Four of these carry a drone's two camera rails, 20,000 a year in all. Take the rail's axis as datum.

Directly above it, the underside of the body's plate is at 24.5 mm. An M3 bolt, the pivot of one of the drone's folding arms, comes down through a 5 mm hole in the plate there and ends at 18.5 mm. It takes a lock nut 5.5 mm across flats and 4 mm high, which no spanner can reach once the rail is up, so your piece must keep it from turning. The nut also holds the arm against its lift, about 8 N at full throttle, which acts 235 mm out from the arm's inner bolt; the pivot is 22 mm out from that bolt.

The rail is 8 mm across and sits in a standard rubber grommet for a 12 mm hole in 3 mm panel, with 16 mm flanges. The rubber must grip the rail firmly enough that a 300 g camera doesn't creep. The camera hangs 9 mm behind the front two bolts, and the rear two are 88 mm behind them, so the front two pieces carry nine tenths of its weight. Along the rail, a leg bracket begins 5 mm from the bolt's axis.

With about 1.3 N of camera weight on each front piece, that load is trivial. The arm's lift pulls the nut against the roof with about 8 x 235 / 22 = 85 N. Round the plate's 5 mm hole that puts less than 4 MPa of shear in the 1.5 mm roof, which the nylon bears easily. So holding the nut and gripping the rail decide the shape.

The head is 11 mm wide, 6 thick and 9 high. Under a 1.5 mm roof it has a window 5.45 mm wide, into which the nut is pushed sideways and where it can't turn. But standard nuts measure 5.32 to 5.5 mm across flats, so a plain window would be up to 0.13 mm too wide to grip the smaller ones, which could slide out before the bolt is in. One side of the window therefore has a crush rib 0.2 mm high and 0.4 wide, close under the roof and along the nut's way in. It leaves 5.25 mm, 0.07 less than the smallest nut, and larger nuts crush it further. The nut must be slid in along the roof, hexagon first against it, because the window is 4.5 mm high below the rib and a 4 mm nut would pass there ungripped. At 6 mm thick, the head keeps 2 mm from the leg bracket.

Below it a 3 mm web leads to a ring 16 mm across, as thick as the grommet's groove. The ring's hole is 11.5 mm instead of 12, which squeezes the rubber on to the rail; the grip should be checked by pulling.

Glass-filled nylon, injection moulded, gives window, ring and bolt hole without machining, and has the slight stretch that the tight window needs.

CAD program (CadQuery, mm):

```python
"""Rail hanger. Origin on the rail's axis; the head traps the lock nut of an arm's pivot bolt."""

import cadquery as cq

ARM_Z = 237.5  # the arms' axes above the floor
M3_CLEAR = 3.2
PLATE_GAP = 20
LOWER_T = 2
LOWER_TOP = ARM_Z - PLATE_GAP / 2
LOWER_Z = LOWER_TOP - LOWER_T
RAIL_D = 8
RAIL_Z = 201
RING_D, RING_T, HANGER_W, HANGER_T, HANGER_HEAD, HANGER_ROOF, NUT_WINDOW = 16, 3, 11, 6, 9, 1.5, (5.45, 5.5)  # the window keeps the nut from turning
NUT_RIB_H, NUT_RIB_W, NUT_RIB_DROP = 0.2, 0.4, 0.8  # a crush rib grips the nut's hexagon; its middle is so far under the roof
HANGER_H = LOWER_Z - RAIL_Z
GROMMET, GROMMET_SQUEEZE = (12, RAIL_D, RING_T, 16, 2), 0.5  # the ring is so much smaller than the groove, and squeezes the rubber on to the rail

window = (
    cq.Workplane("XZ")
    .center(0, HANGER_H - HANGER_ROOF - NUT_WINDOW[1] / 2)
    .rect(*NUT_WINDOW)
    .extrude(HANGER_T, both=True)
)
rib = (
    cq.Workplane("XZ")
    .center((NUT_WINDOW[0] - NUT_RIB_H) / 2, HANGER_H - HANGER_ROOF - NUT_RIB_DROP)
    .rect(NUT_RIB_H, NUT_RIB_W)
    .extrude(HANGER_T, both=True)
)

hanger = (
    cq.Workplane("XZ")
    .circle(RING_D / 2)
    .extrude(RING_T / 2, both=True)
    .union(cq.Workplane("XY").box(HANGER_W, RING_T, HANGER_H, centered=(True, True, False)))
    .union(
        cq.Workplane("XY", origin=(0, 0, HANGER_H - HANGER_HEAD))
        .box(HANGER_W, HANGER_T, HANGER_HEAD, centered=(True, True, False))
    )
    .cut(cq.Workplane("XZ").circle((GROMMET[0] - GROMMET_SQUEEZE) / 2).extrude(HANGER_T, both=True))
    .cut(window.cut(rib))  # leaves the crush rib standing
    .faces(">Z")
    .workplane(origin=(0, 0, HANGER_H))
    .hole(M3_CLEAR, HANGER_ROOF)
)

result = hanger
```
